Static charge on a card must leave through the guide post before any signal connects. This part joins post and card. Positions in mm from the post's axis and the header's floor.
- Post: 4.0 diameter, ending 18.5 behind the floor in a 90° point. Touch it at least 4.5 before the card is home.
- Mounting face: a plastic block's flat, 2.81 to the right of the axis, with two 0.8 pins at 18.4 behind the floor, 1.1 above and below the axis, which are staked hot over the part. The flat lies in a bed that ends 2.32 above the axis and 19.9 behind the floor.
- An opening 2.7 high runs forward from there to the post, and ends 10.3 behind the floor.
- The next part on the right stands 3.8 from the axis.
- Card: top 2.6 below the axis; plated hole of 0.34 to 0.44, 2.9 to the right and 18.4 behind the floor; no solder. Card at least 1.0 thick.
- 100 matings, up to 70 °C.
- 200,000 a year.

One piece of 0.175 mm phosphor bronze does both jobs: it springs against the post and presses into the card. It is stamped and formed in a progressive die, with gold on the crest that rubs.

The finger starts at the flat plate and reaches forward, because touching early means touching far ahead of the post's end. Its crest lies 11.7 mm behind the header's floor. The shoulder of the post's point lies 16.5 mm behind the floor at home, so it meets the finger's bent tip 5.7 mm before home and the crest 4.8 mm before. The post lifts it 0.43 mm. A finger 2.4 mm wide and 5.3 to 6 mm long then presses with 0.7 to 1 N (3EIδ/L³). The last 1.3 mm is bent away from the post at 30°, so that the point slides under it.

Two holes of 0.84 mm take the block's pins. The tail is an eye 0.47 mm wide with a 0.19 mm slot. It closes in the smallest hole without going solid.

The model, in OpenSCAD:

```openscad
// Ground clip. x runs to the right, y back from the header's floor and z up; the post's axis lies at x = -4.8, z = -3.0.

$fn = 96;
eps = 0.01;

COL_PITCH = 1.9;
FIT = 0.02;
SEAT_Z = -5.6;
BORE_Z = -3.0;
STRIP = 0.175;
BEND_R = 0.35;
TAIL_L = 1.2;
TAIL_SHOULDER = 0.3;
// eye of a needle for a plated hole of 0.34 to 0.44, IEC 60352-5
NECK_W = 0.28;
TIP_W = 0.15;
EYE_W = 0.47;
EYE_DEPTH = 0.5;
EYE_L = 0.9;
EYE_FLAT = 0.2;
EYE_SLOT = 0.19;
CLIP_X = -COL_PITCH;
CLIP_Y = 18.4;
CLIP_W = 2.8;
CLIP_TOP = -0.7;
// the post meets its tip 5.7 and its gilt crest 4.8 before the card is home, and lifts the crest 0.43, at 0.8 N
FINGER_W = 2.4;
FINGER_ROOT = 16.6;
FINGER_LEGS = [[5.1, -14.5], [1.3, 30]];  // length, angle
RIVETS = [for (z = [-1.1, 1.1]) [CLIP_Y, BORE_Z + z]];
RIVET_D = 0.8;

function reversed(list) = [for (i = [len(list) - 1 : -1 : 0]) list[i]];

function leg(length, angle) = length * [sin(angle), -cos(angle)];

// One side of a spring's edge, seen from above, with concentric arcs at the bends.
function leaf_side(points, angles, offset) = [
    for (i = [0 : len(points) - 1])
        let (
            before = angles[max(i - 1, 0)],
            after = angles[min(i, len(angles) - 1)],
            turn = after - before,
            middle = (before + after) / 2,
            radius = sign(turn) * (BEND_R + STRIP / 2),
            centre = points[i] + radius / cos(turn / 2) * [cos(middle), sin(middle)],
            steps = ceil(abs(turn) * $fn / 360)
        )
        for (k = [0 : steps])
            let (t = before + turn * k / max(steps, 1))
            centre + (offset - radius) * [cos(t), sin(t)]
];

// The flat part of the ground clip, with its tail and the holes for the block's pins.
module clip_plate() {
    shoulder = SEAT_Z + TAIL_SHOULDER;
    eye_z = SEAT_Z - EYE_DEPTH;
    a = eye_z + EYE_L / 2;
    b = eye_z + EYE_FLAT / 2;
    c = eye_z - EYE_FLAT / 2;
    d = eye_z - EYE_L / 2;
    side = [
        [CLIP_W, CLIP_TOP], [CLIP_W, shoulder],
        [NECK_W, shoulder], [NECK_W, a], [EYE_W, b], [EYE_W, c], [NECK_W, d], [TIP_W, SEAT_Z - TAIL_L],
    ];
    outline = concat(
        [for (p = side) [CLIP_Y + p[0] / 2, p[1]]],
        [for (p = reversed(side)) [CLIP_Y - p[0] / 2, p[1]]]
    );
    left = CLIP_Y - EYE_SLOT / 2;
    right = CLIP_Y + EYE_SLOT / 2;
    eye = [
        [CLIP_Y, a - FIT], [right, b - FIT], [right, c + FIT],
        [CLIP_Y, d + FIT], [left, c + FIT], [left, b - FIT],
    ];

    translate([CLIP_X - STRIP / 2, 0, 0])
        rotate([90, 0, 90])
            linear_extrude(STRIP)
                difference() {
                    polygon(outline);
                    polygon(eye);
                    for (p = RIVETS)
                        translate(p) circle(r = RIVET_D / 2 + FIT);
                }
}

// The spring finger: along y from the plate to its root, then a long leg that leans toward -x, to the post, and a short tip that leans back toward +x.
module finger() {
    start = [CLIP_X, CLIP_Y - CLIP_W / 2 + eps];  // runs into the plate
    root = [CLIP_X, FINGER_ROOT];
    crest = root + leg(FINGER_LEGS[0][0], FINGER_LEGS[0][1]);
    tip = crest + leg(FINGER_LEGS[1][0], FINGER_LEGS[1][1]);
    points = [start, root, crest, tip];
    angles = [0, FINGER_LEGS[0][1], FINGER_LEGS[1][1]];
    // the first bend turns toward -x, the second toward +x
    left = leaf_side(points, angles, -STRIP / 2);
    right = leaf_side(points, angles, STRIP / 2);

    translate([0, 0, BORE_Z - FINGER_W / 2])
        linear_extrude(FINGER_W)
            polygon(concat(right, reversed(left)));
}

// Its finger reaches forward toward the bore's mouth, wipes the guide post and earths it to the card before any signal meets.
module ground_clip() {
    union() {
        clip_plate();
        finger();
    }
}

ground_clip();
```
